An upright pin links a trailer's drawbar to its mover through a spherical bearing whose centre is the datum. The bearing's inner ring has a 25 mm bore and reaches 14 mm above and below; a conical stop for a 30 mm neck lies 19 to 34 mm above, the surrounding collar ends at 35 mm, and a 6 mm steel coupling plate sits at 83.5 mm. The pin must tilt 6° each way and carry 2.95 kN down with 2.95 kN sideways; if the mover rears onto the stop, a further 290 N·m acts. Rain reaches it above the collar, and 1,500 are made yearly.

Bending when the mover rears sets the size. At the top of the 30 mm neck, 41.5 mm up, the moment is 290 + 2.95 x 41.5 = 412 N·m, which gives 412,000 / 2,650 = 155 MPa. S355 has a good margin over that.

I turn the post from 45 mm bright bar and leave the upper part at full size, which gives the coupling plate a wide foot for its weld. The 45 mm part starts 6.5 mm above the collar. At 6° its edge drops 2.4 mm, so it still clears.

The lower end is 25.01 mm for a light press in the bearing. The step to the neck rests on the inner ring and takes the vertical load. A circlip groove 1.3 mm wide, right under the ring, keeps the post from pulling out. The end runs 4.5 mm past the ring to back that groove.

The model, in FreeCAD:

```python
"""Post."""

import FreeCAD as App
import Part
from FreeCAD import Vector

LEAD_IN = 0.5
DECK_Z = 196.5
BASE_T = 6
COLLAR_Z = DECK_Z + BASE_T
SWIVEL_BORE = 25
SWIVEL_B = 28
SWIVEL_C = 18
SWIVEL_SEAT = 6
SWIVEL_Z = COLLAR_Z + SWIVEL_SEAT + SWIVEL_C / 2
POST_D = 45
NECK_D = 30
NECK_TOP = 259
HEAD_Z = 301
STUB_END = 4.5  # the post's end under its bearing
SHAFT_PRESS = 0.01
CLIPS = {15: (14.3, 1, 2.2, 3.6), 20: (19, 1.2, 2.6, 4), 25: (23.9, 1.2, 3, 4.4)}  # DIN 471: groove, thickness, width of the ring and of its lugs
CLIP_GROOVE = 1.3


def turned(profile):
    """A solid of revolution about z through corners (radius, z)."""
    points = [Vector(r, 0, z) for r, z in profile]
    face = Part.Face(Part.makePolygon(points + points[:1]))
    return face.revolve(Vector(0, 0, 0), Vector(0, 0, 1), 360)


def make_post():
    """Its origin is the centre of the swivel."""
    stub, groove, half, shoulder = (SWIVEL_BORE + SHAFT_PRESS) / 2, CLIPS[SWIVEL_BORE][0] / 2, SWIVEL_B / 2, NECK_TOP - SWIVEL_Z
    return turned([(0, -half - STUB_END), (stub - LEAD_IN, -half - STUB_END), (stub, LEAD_IN - half - STUB_END), (stub, -half - CLIP_GROOVE), (groove, -half - CLIP_GROOVE), (groove, -half), (stub, -half),
                   (stub, half), (NECK_D / 2 - LEAD_IN, half), (NECK_D / 2, half + LEAD_IN), (NECK_D / 2, shoulder - 1), (NECK_D / 2 + 1, shoulder), (POST_D / 2 - 1, shoulder), (POST_D / 2, shoulder + 1), (POST_D / 2, HEAD_Z - SWIVEL_Z), (0, HEAD_Z - SWIVEL_Z)])


result = make_post()
Part.show(result)
```
